- One of a pair that holds the lower eye of a levelling cylinder on an axle tube.
- Datum: the pin's axis, 50 mm above the tube's top face. The tube is 80 mm square with 6 mm corner radii, so 68 mm of its top is flat.
- Pin: 30 mm. The eye's inner ring is 23.6 mm wide and sits between the pair, whose inner faces are 24 mm apart.
- The rod thickens to 40 mm diameter from 50 mm above the pin, and swings from upright to 23° forward.
- The pair takes 56 kN of push or 33 kN of pull at the relief pressure.
- Exposed to mud and water.
- Yearly need: four.

The worst case is the full push with the rod leaning 23°. Each lug then gets 28 kN, of which 10.9 kN acts rearward, 50 mm above the foot. On a foot of 68 × 12 mm this gives 59 MPa of bending and 32 MPa of compression, together 91 MPa. That suits S235, laser-cut and welded to the tube.

The 68 mm width uses the whole flat of the tube and keeps the welds off its round corners. With 12 mm of thickness the pin presses on the hole with 28,000 / (30 × 12) = 78 MPa. In pull, the section beside the hole sees under 40 MPa.

The top corners are rounded to 30 mm. No point above the pin is then more than 36 mm from its axis, so the thick part of the rod, which starts at 50 mm, swings past freely. The hole is 30.3 mm, so the pin slides in after welding and paint.

CAD program (FreeCAD, mm):

```python
"""Eye lug."""

import FreeCAD as App
import Part
from FreeCAD import Vector

PLATE_T = 12
TUBE = 80
LOWER_TUBE_Z = 160
PIN_D = 30
EYE_Z = 250

foot = LOWER_TUBE_Z + TUBE / 2 - EYE_Z
lug = Part.makeBox(68, 34 - foot, PLATE_T, Vector(-34, foot, 0))
corners = [
    e for e in lug.Edges
    if abs(e.CenterOfMass.y - 34) < 0.01 and abs(e.CenterOfMass.z - PLATE_T / 2) < 0.01
]
lug = lug.makeFillet(30, corners)
lug = lug.cut(Part.makeCylinder((PIN_D + 0.3) / 2, PLATE_T))

result = lug
Part.show(result)
```
